Between the foot of a robot's right-hand bridge column and its base frame there is a 10 mm gap, crossed by a loose sheet cover. Fill it so that the column stands firmly, yet the cover can lift off. Take y from the column's front edge and z from its foot. The column's face is 110 mm wide. Two frame members, 12 mm thick, end opposite it at y 14 and 92. Each takes M6 screws at z 13 and 73 and a 5 mm dowel at z 43, and all of these pass through the gap. The members stand on a bottom plate, whose top is at z -4 and which reaches 1.5 mm into the gap; they are screwed down to it only after the spacer is on their dowels. The cover is 2 mm thick, its inner face is level with the members' ends, and it can be cut away up to z 80 and from y 3 to 107. The column has a cable hole at y 55, z 43, which must stay open, with room for a grommet 24 mm across. The foot carries up to 140 N and a sideways moment of 31 N m. 50 a year.

Stiffness under the column counts most, so this is one solid piece milled from 6061-T6 plate, with metal at every screw. The 31 N m across screws 60 mm apart is about 520 N, which the plate barely feels.

It has two steps. Against the column it is a full plate, 110 mm wide and 7.5 mm thick, which stops 0.5 mm short of the cover's outside. A pad 102 mm wide, up to z 79, reaches the remaining 2.5 mm through the cover's notch and bears on the frame members. The notch can be open at the bottom, so the cover slides up round the pad.

The dowel holes are reamed to 5.02 mm, so the spacer slips on by hand. The cable hole is 25 mm, to clear a grommet. It is painted to match the covers, with both bearing faces masked so that metal meets metal.

CAD program (build123d, mm):

```python
"""Column spacer. The column stands against x = 0, and the pad bears on the cross members; both faces are masked from the paint."""

from build123d import *

UP = (0, 0, 1)
RIGHT = (1, 0, 0)
CUT = Mode.SUBTRACT


def both(size):
    return (-size, size)


def grid(xs, ys, zs):
    """Every point with one of these x, y and z; a single number stands for itself."""
    xs, ys, zs = (v if isinstance(v, (tuple, list)) else [v] for v in (xs, ys, zs))
    return [(x, y, z) for x in xs for y in ys for z in zs]


CLEARANCE = {2: 2.4, 2.5: 2.9, 3: 3.4, 4: 4.5, 5: 5.5, 6: 6.6, 8: 9}
COUNTERBORE = {2: 4.2, 2.5: 5, 3: 6, 4: 8, 5: 9.5, 6: 11}
CONE_HEAD = 2.24  # ISO 10642, times the thread's diameter
DOWEL_D = 5
SLIP = 0.02
BASE_W = 520
SHELL = 2
FOOT_H = 17
FLOOR = 3
BASE_Z = FOOT_H + FLOOR
INSIDE = BASE_W / 2 - SHELL
SPAN = 536
COLUMN_W = 110
COLUMN_Z = 24
FOOT_BOLT_Y = (14, 92)
FOOT_BOLT_Z = (13, 73)
SPACER_T, SPACER_Z = SPAN / 2 - INSIDE, (BASE_Z - COLUMN_Z + 0.5, 84)
PAD_T = SHELL + 0.5
PAD_Y = (4, COLUMN_W - 4)
PAD_TOP = 79
FOOT_DOWEL_Z = sum(FOOT_BOLT_Z) / 2
CABLE_WAY = 20
LOW_WAY = (55, 43)


def at(point, way=UP):
    return Location(Plane(point, z_dir=way))


def block(x, y, z, r=0, along=Axis.Z, mode=Mode.ADD):
    """A box; each size is (from, to), or a width about the middle. r rounds the edges along one axis."""
    spans = [sorted(v) if isinstance(v, tuple) else both(v / 2) for v in (x, y, z)]
    with BuildPart(mode=Mode.PRIVATE) as box:
        with Locations(tuple(low for low, _ in spans)):
            Box(*(high - low for low, high in spans), align=Align.MIN)
        if r:
            fillet(box.edges().filter_by(along), r)
    add(box.part, mode=mode)


def boss(points, way, d, height, mode=Mode.ADD):
    with Locations(*(at(p, way) for p in points)):
        Cylinder(d / 2, height, align=(Align.CENTER, Align.CENTER, Align.MIN), mode=mode)


def drill(points, way, d, depth):
    """Holes into a face that looks along `way`."""
    boss(points, -Vector(way), d, depth, CUT)


def countersink(points, way, d, hole):
    with Locations(*(at(p, way) for p in points)):
        Cone(hole / 2, d / 2, (d - hole) / 2, align=(Align.CENTER, Align.CENTER, Align.MAX), mode=CUT)


def clear(points, way, m, depth, sunk=0, cone=False):
    """Clearance holes for screws of size m: plain, counterbored `sunk` deep, or countersunk."""
    drill(points, way, CLEARANCE[m], depth)
    if sunk:
        drill(points, way, COUNTERBORE[m], sunk)
    if cone:
        countersink(points, way, CONE_HEAD * m, CLEARANCE[m])


with BuildPart() as spacer:
    block((PAD_T - SPACER_T, 0), (0, COLUMN_W), SPACER_Z, 2, Axis.X)
    block((-SPACER_T, 0), PAD_Y, (SPACER_Z[0], PAD_TOP), 2, Axis.X)
    clear(grid(0, FOOT_BOLT_Y, FOOT_BOLT_Z), RIGHT, 6, SPACER_T)
    drill(grid(0, FOOT_BOLT_Y, FOOT_DOWEL_Z), RIGHT, DOWEL_D + SLIP, SPACER_T)
    drill([(0, *LOW_WAY)], RIGHT, CABLE_WAY + 5, SPACER_T)  # clears the column's grommet

result = spacer.part
```
